A robot arm tows a cable chain that lies on its side. This piece rides on the arm's tail and carries the chain as it slides past.

- Datum: the middle of the beam's rear end, at its underside; y forward, z up.
- The 32 mm wide beam has M4 threads in its underside at x = ±11.5, y = 20 and 53.
- The chain's straight run fills x = −113 to −93, z = 0.5 to 50.5. Its loop reaches back to y = −73 with the arm home, and to −298 at full stroke, and returns to the beam's end.
- A 10 mm thick wear block must stand 2 mm outside the run, on two M6 screws at y = −55, z = 17.5 and 37.5.
- The chain weighs about 5 N with its lines; it must not lift out.
- Fixed parts come to y = 75 at full stroke, and others pass 17 mm below the beam.
- 300 a year.

The chain needs a floor, a side wall and something over its top, which one folded sheet gives. The floor lies level with the beam's underside, so the chain runs 0.5 mm above it. It takes only 3 mm of the 17 mm below.

The wall's inner face stands at x = −125. With the 10 mm wear block on it, 2 mm remains to the chain. A lip turns in at the top, 4.5 mm above the chain, and overlaps it by 7 mm, so the run cannot climb out.

The wall is only 110 mm long; at full stroke the loop overhangs it by about 220 mm, on the chain's own stiffness. From there the floor slants across to the four M4 screws and ends at y = 65, clear of the fixed parts.

I choose 3 mm 5052 sheet because it folds without cracking and weighs little on the arm's tail. It is laser-cut, folded, tumbled and hard anodised, as the chain rubs on it.

The part in CadQuery (millimetres):

```python
"""Chain guide. Rides with the arm and carries the chain's long run; its origin lies in the beam's underside, 655 mm in front of the beam's rear end."""

import cadquery as cq

TRAY_T = 3
GUIDE_X, GUIDE_FRONT, GUIDE_REAR, GUIDE_H, GUIDE_LIP, GUIDE_ROOT = -128, -622, -732, 61, 22, (-668, -590)
GUIDE_SCREWS = [(x, y) for x in (-11.5, 11.5) for y in (-635, -602)]
SHOE_Y = -710
SHOE_Z = 27.5
SHOE_SCREWS = (-10, 10)
CLEAR = {3: 3.4, 4: 4.5, 5: 5.5, 6: 6.6, 8: 9, 10: 11}


def outline(*points):
    """A wire through corners (u, v) or rounded corners (u, v, radius), as a plate below z = 0."""
    plate = cq.Workplane("XY").polyline([p[:2] for p in points]).close().extrude(-TRAY_T)
    for u, v, radius in (p for p in points if len(p) == 3):
        corner = cq.selectors.NearestToPointSelector((u, v, -TRAY_T / 2))
        plate = plate.edges("|Z").edges(corner).fillet(radius)
    return plate


t, (rear, front) = TRAY_T, GUIDE_ROOT

# bent sheet: lip, wall and the start of the floor
folded = (
    cq.Workplane("XZ", origin=(0, GUIDE_REAR, 0))
    .polyline([
        (GUIDE_X + GUIDE_LIP, GUIDE_H - t),
        (GUIDE_X, GUIDE_H - t),
        (GUIDE_X, -t),
        (GUIDE_X + 20, -t),
        (GUIDE_X + 20, 0),
        (GUIDE_X + t, 0),
        (GUIDE_X + t, GUIDE_H - 2 * t),
        (GUIDE_X + GUIDE_LIP, GUIDE_H - 2 * t),
    ])
    .close()
    .extrude(-(GUIDE_FRONT - GUIDE_REAR))
)
folded = folded.edges("|Y").filter(lambda e: abs(e.Center().x - (GUIDE_X + t)) < 0.01).fillet(t)
folded = folded.edges("|Y").edges("<X").fillet(2 * t)

floor = outline(
    (GUIDE_X + 20, GUIDE_REAR),
    (GUIDE_X + 48, GUIDE_REAR, 6),
    (-16, rear, 6),
    (17, rear, 4),
    (17, front, 4),
    (-30, front, 10),
    (GUIDE_X + 20, GUIDE_FRONT),
)

screw_holes = cq.Workplane("XY").pushPoints(GUIDE_SCREWS).circle(CLEAR[4] / 2).extrude(-t)
shoe_holes = (
    cq.Workplane("YZ", origin=(GUIDE_X, SHOE_Y, SHOE_Z))
    .pushPoints([(0, z) for z in SHOE_SCREWS])
    .circle(CLEAR[6] / 2)
    .extrude(t)
)

result = folded.union(floor).cut(screw_holes).cut(shoe_holes)
```
